A small gear drives each cabinet door of a delivery robot, 4,000 gears a year, and also works as the slipping half of a clutch that protects fingers. It meshes with an acetal sector of module 1, 21 teeth of a 60-tooth wheel with a 6 mm face, 40 mm from the sector's axis and 1 mm lower than the sector, and turns 300 degrees for each door movement. It sits on a steel sleeve of 7.97 mm, squeezed with 140 N between two steel faces of 14 mm outside diameter that are 6 mm apart, and must slip there at 0.35 N m without wearing loose.

Module and centre distance give 20 teeth. I mould it in PA6: nylon runs well dry against acetal, better than acetal on itself, and at this number a mould is far cheaper than cutting teeth.

When the clutch slips, the teeth carry 0.35 N m / 10 mm = 35 N. They meet the sector over 5 mm of their face. With sharp corners, a tooth would be only 1.55 mm thick at its root. Loaded at its tip, with 32 N across the tooth 2.1 mm above the root, it would bend with 6 x 32 x 2.1 / (5 x 1.55²) = 34 MPa, and the corners would multiply that. Damp nylon yields at about 40 MPa, so teeth could crack. I therefore round the roots with a radius of 0.3 mm, which still clears the sector's tips. The worst section is then 1.61 mm thick and 1.9 mm below the load, and bends with 6 x 32 x 1.9 / (5 x 1.61²) = 28 MPa. A round root still multiplies that by about 1.7, but the next pair of teeth shares a load at the tip and leaves about 0.7 of it: 28 x 1.7 x 0.7 = 33 MPa at the surface. Each pair of teeth has 0.2 mm of backlash.

A ring 3 mm deep is cored out of one side, between 12 and 14.6 mm diameter. It leaves walls of 1.5 to 3 mm, which cool evenly and keep the teeth round. The steel faces still find flat nylon inside the ring, at 2.3 MPa on the cored side.

The gear is fed from the centre through a thin web, which fills all teeth alike. The 8.2 mm bore is then drilled, with 0.23 mm of play to turn freely on the sleeve. Damp air doesn't close it: the bore grows with the gear as the nylon swells.

The part in CadQuery (millimetres):

```python
"""Door pinion."""

import math
import cadquery as cq

MODULE = 1
PINION_TEETH = 20
FACE_W = 6
BACKLASH = 0.2
TOOTH_ROOT_R = 0.3  # sharp roots could crack when the clutch slips
CLUTCH_D = 8


def polar(radius, degrees):
    return radius * math.cos(math.radians(degrees)), radius * math.sin(math.radians(degrees))


def gear_outline(teeth):
    """Involute teeth of 20 degrees, tooth 0 along +x, each followed by its gap."""
    pitch = MODULE * teeth / 2
    base, tip, root = pitch * math.cos(math.radians(20)), pitch + MODULE, pitch - 1.25 * MODULE

    def half(r):
        involute = lambda angle: math.tan(angle) - angle
        return math.degrees((math.pi * MODULE - BACKLASH) / (4 * pitch) + involute(math.radians(20)) - involute(math.acos(min(base / r, 1))))

    start = max(base, root)
    radii = [start + (tip - start) * k / 4 for k in range(5)]
    step = 360 / teeth
    outline = cq.Workplane("XY").moveTo(*polar(root, -half(start)))
    for n in range(teeth):
        a = n * step
        if start > root:
            outline = outline.lineTo(*polar(start, a - half(start)))
        outline = (
            outline.spline([polar(r, a - half(r)) for r in radii[1:]], includeCurrent=True)
            .threePointArc(polar(tip, a), polar(tip, a + half(tip)))
            .spline([polar(r, a + half(r)) for r in radii[-2::-1]], includeCurrent=True)
        )
        if start > root:
            outline = outline.lineTo(*polar(root, a + half(start)))
        outline = outline.threePointArc(polar(root, a + step / 2), polar(root, a + step - half(start)))
    return outline.close()


PINION_BORE = CLUTCH_D + 0.2

pinion = (
    gear_outline(PINION_TEETH)
    .extrude(FACE_W)
    .edges("|Z")
    .filter(lambda e: math.hypot(e.Center().x, e.Center().y) < MODULE * (PINION_TEETH / 2 - 1))
    .fillet(TOOTH_ROOT_R)
)
# cored from below
pinion = pinion.cut(cq.Workplane("XY").circle(7.3).circle(12 / 2).extrude(FACE_W / 2))
pinion = pinion.faces(">Z").workplane(origin=(0, 0, 0)).hole(PINION_BORE)

result = pinion
```
